When a robot's 16 kg battery tray is drawn out 230 mm, a hand leaning on its grip with 100 N would tip it; a guide on each side must hold its inner end down with about 35 N, and also stop the tray at its home position against a 200 N push shared by both. Take x from the robot's middle, with the tray entering toward +x, y from the tray's centreline and z from the floor pan's upper face: the pan's upstands have inner faces at y ±96, tops at z 19 and a 3 mm bend radius at the root, and end stops may reach x 204. The tray's side walls reach y ±87, and its 2 mm wings lie at z 6 to 8, reach y ±94.5, span x 169 to 205 at home and are swept back at 45° so that their edge passes y ±90 at x 192. A hundred guides are made a year.

One flat profile can do both jobs, so the guide is laser-cut from 6 mm S235 and welded inside the upstand, with no folding or machining.

The thickness sets the grip. From the upstand at 96 it reaches in to 90, which covers the wing by 4.5 mm and still clears the tray's wall by 3. A 3 mm plate would cover only 1.5.

The lower edge runs at z 9.5, 1.5 above the wing. It starts at x −120, so the wings, then at −61 to −25, are still held when the tray is drawn 230. The first 20 mm rise by 5 to lead them in.

At the home end a leg 11.8 wide drops to z 3. It meets the wing's full thickness at x 192.2, 0.2 beyond the home position, and stays above the pan's bend radius.

CAD program (FreeCAD, mm):

```python
"""Tray guide. Here z counts from the ground, with the floor pan's upper face at 58, and y from the middle of the guide's thickness."""

import math

import FreeCAD as App
import Part
from FreeCAD import Vector

BATTERY_SIZE = (330, 168, 210)
PAN_W = 198
PAN_Z = 55
PAN_T = 3
PAN_LEG = 22
STRIP = (20, 6)
TRAY_T = 2
TRAY_WING_X = 205
GUIDE_T, GUIDE_X, GUIDE_GAP, GUIDE_LEAD = 6, (-120, 204), 1.5, (20, 5)  # a leg at each guide's end stops the tray over its screw holes
TRAY_Z = PAN_Z + PAN_T + STRIP[1]
BATTERY_Z = TRAY_Z + TRAY_T
BATTERY_PLAY = 1
TRAY_HALF = BATTERY_SIZE[1] / 2 + BATTERY_PLAY
TRAY_FLOOR = TRAY_HALF - 8  # half the width of the tray beyond the battery


def rounded(points, radii):
    """A polygon with rounded corners; one radius for all, or one for each."""
    radii = radii if isinstance(radii, (list, tuple)) else [radii] * len(points)
    corners = []
    for i, (point, radius) in enumerate(zip(points, radii)):
        if not radius:
            corners.append((point,))
            continue
        back = (points[i - 1] - point).normalize()
        ahead = (points[(i + 1) % len(points)] - point).normalize()
        half = back.getAngle(ahead) / 2
        reach = radius / math.tan(half)
        middle = (back + ahead).normalize() * (radius / math.sin(half) - radius)
        corners.append((point + back * reach, point + middle, point + ahead * reach))
    edges = []
    for i, corner in enumerate(corners):
        edges.append(Part.LineSegment(corners[i - 1][-1], corner[0]).toShape())
        if len(corner) == 3:
            edges.append(Part.Arc(*corner).toShape())
    return Part.Face(Part.Wire(edges))


(mouth, end), (long, high), top, under = GUIDE_X, GUIDE_LEAD, PAN_Z + PAN_LEG, BATTERY_Z + GUIDE_GAP
inside, low = PAN_W / 2 - PAN_T - GUIDE_T, PAN_Z + 2 * PAN_T
home = TRAY_WING_X - (inside - TRAY_FLOOR) + 0.2
outline = [(mouth, top), (mouth, under + high), (mouth + long, under), (home, under), (home, low), (end, low), (end, top)]
profile = rounded([Vector(x, -GUIDE_T / 2, z) for x, z in outline], [1, 1, 5, 0, 1, 1, 1])
guide = profile.extrude(Vector(0, GUIDE_T, 0))

result = guide
Part.show(result)
```
